- Double reduction gear, used throughout a robot cleaner's five gearboxes: 450,000 a year.
- Turns on a fixed 2 mm steel pin, between boss faces 7.8 mm apart. Heights below start at the lower face.
- Driven low down, from about 0 to 4 mm, by a 13-tooth pinion: module 0.6, 20°, shift +0.3, at 18.3 mm centres.
- Drives, from 3.7 mm upward, either a 48-tooth wheel at 18.3 mm or a 56-tooth wheel at 20.7 mm, both with shift -0.3.
- One copy is driven by a 26-tooth idler with shift -0.15 at 21.93 mm, and drives a 26-tooth gear with shift -0.3 at 11.7 mm.
- An ordinary stage that drives it must reduce by about 3.7.
- Worst tooth load: 29 N on the driven 56-tooth wheel in a jam; about 3 N when cruising.
- Greased, enclosed.

The centres settle the teeth: 48 on the wheel with a shift of -0.3, and 13 on the pinion with +0.3, which also keeps the pinion from being undercut. Both sets come from one cavity in acetal, so they stay true to each other, and one mould serves every gearbox.

The wheel is 3 mm thick and the whole gear 7.4 mm long, which leaves 0.2 mm of play at each end. The next wheel passes 0.5 mm above this one.

The pinion sees the worst load. At 29 N on about 3.9 mm of face, with a form factor near 0.32, the root stress is 29 / (3.9 × 0.6 × 0.32) = 39 MPa. Acetal stands that in a jam, and cruising asks for a tenth of it.

A web 1.8 mm thick between hub and rim evens out the wall. The bore is 2.1 mm with a lead-in at both ends, so the gear drops onto its pin easily.

The part in build123d (millimetres):

```python
"""Cluster gear."""

import math
from functools import cache
from build123d import *

def polar(radius, angle, centre=(0, 0)):
    return (centre[0] + radius * math.cos(math.radians(angle)), centre[1] + radius * math.sin(math.radians(angle)))


WALL = 2
DRAFT = 0.6
CORNER_R, ROOT_R = WALL / 2, WALL / 4  # inside corners between walls, and the roots of ribs
MODULE, PRESSURE_ANGLE, BACKLASH, SHIFT = 0.6, 20, 0.12, 0.3
PINION_TEETH = 13
WHEEL_TEETH = 48
GEAR_FACE = 3
CLUSTER_L = 7.4
GEAR_BORE = 2.1


def disc(at, d):
    with BuildSketch() as outline:
        with Locations(at):
            Circle(d / 2)
    return outline.sketch


def polygon(points, corner=0):
    anticlockwise = sum(a[0] * b[1] - a[1] * b[0] for a, b in zip(points, points[1:] + points[:1])) > 0
    with BuildSketch() as outline:
        with BuildLine():
            Polyline(*(points if anticlockwise else points[::-1]), close=True)
        make_face()
        if corner:
            fillet(outline.vertices(), corner)
    return outline.sketch


def drafted(outline, z0, z1, draft=DRAFT, plane=Plane.XY):
    """A solid that has the outline at z0 and narrows toward z1."""
    face = outline.face()
    face = face if face.normal_at().Z > 0 else Face(face.wrapped.Complemented())
    solid = Solid.extrude_taper(face, (0, 0, abs(z1 - z0)), draft) if draft else Solid.extrude(face, (0, 0, abs(z1 - z0)))
    return (solid if z1 > z0 else solid.mirror(Plane.XY)).moved(plane.location * Pos(0, 0, z0))


def listed(outlines):
    return outlines if isinstance(outlines, list) else [outlines]


def pocket(outlines, z0, z1, draft=DRAFT, plane=Plane.XY):
    """Pockets and windows with their mouth at z0."""
    add([drafted(outline, z0, z1, draft, plane) for outline in listed(outlines)], mode=Mode.SUBTRACT)


def holes(points, d, z0, z1, draft=0, plane=Plane.XY):
    pocket([disc(at, d) for at in points], z0, z1, draft, plane)


def level(edges, z):
    """The edges that lie at height z."""
    return [edge for edge in edges if all(abs((edge @ t).Z - z) < 0.001 for t in (0, 0.4, 1))]


def rounded(solid, z, radius=CORNER_R):
    """The solid with its edges at height z rounded."""
    return solid.fillet(radius, level(solid.edges(), z))


def turned(profile, at=(0, 0)):
    """A solid of revolution about an upright axis; the profile's points are (radius, z)."""
    with BuildPart() as body:
        with BuildSketch(Plane.XZ):
            add(polygon(profile) if isinstance(profile, list) else profile)
        revolve(axis=Axis.Z)
    return body.part.moved(Pos(*at))


def lead_in(points, d, z, way, size=0.4):
    """Chamfers the mouths of holes that start at z and run up (way 1) or down (-1)."""
    add([turned([(0, z), (d / 2 + size, z), (d / 2 - 0.1, z + way * (size + 0.1)), (0, z + way * (size + 0.1))], at) for at in points], mode=Mode.SUBTRACT)


def gear_outline(teeth, shift=0):
    """Involute teeth, one of them centred on +x."""
    pitch, alpha = MODULE * teeth / 2, math.radians(PRESSURE_ANGLE)
    base, tip, root = pitch * math.cos(alpha), pitch + MODULE * (1 + shift), pitch - MODULE * (1.25 - shift)
    involute = lambda r: math.tan(math.acos(min(base / r, 1))) - math.acos(min(base / r, 1))
    thick = MODULE * (math.pi / 2 + 2 * shift * math.tan(alpha)) - BACKLASH / 2
    half = lambda r: math.degrees(thick / (2 * pitch) + involute(pitch) - involute(r))
    radii, step, edges = (root, (max(root, base) + tip) / 2, tip), 360 / teeth, []
    for k in range(teeth):
        up, down = ([polar(r, k * step + way * half(r)) for r in radii] for way in (-1, 1))
        edges += [Edge.make_three_point_arc(*up), Edge.make_line(up[2], down[2]), Edge.make_three_point_arc(*down[::-1]), Edge.make_line(down[0], polar(root, (k + 1) * step - half(root)))]
    return Face(Wire(edges))


def web(inner, outer, z0, z1, depth):
    """Thins a wheel from both faces."""
    for z, floor in ((z0, z0 + depth), (z1, z1 - depth)):
        add(rounded(turned([(inner, z), (outer, z), (outer - 0.2, floor), (inner + 0.2, floor)]), floor, ROOT_R), mode=Mode.SUBTRACT)


def gear_bore(z0, z1):
    holes([(0, 0)], GEAR_BORE, z0, z1)
    lead_in([(0, 0)], GEAR_BORE, z0, 1, 0.3)
    lead_in([(0, 0)], GEAR_BORE, z1, -1, 0.3)


@cache
def make_cluster_gear():
    with BuildPart() as gear:
        extrude(gear_outline(WHEEL_TEETH, -SHIFT), GEAR_FACE)
        extrude(gear_outline(PINION_TEETH, SHIFT), CLUSTER_L)
        web(5.2, 12, 0, GEAR_FACE, 0.6)
        gear_bore(0, CLUSTER_L)
    return gear.part


result = make_cluster_gear()
```
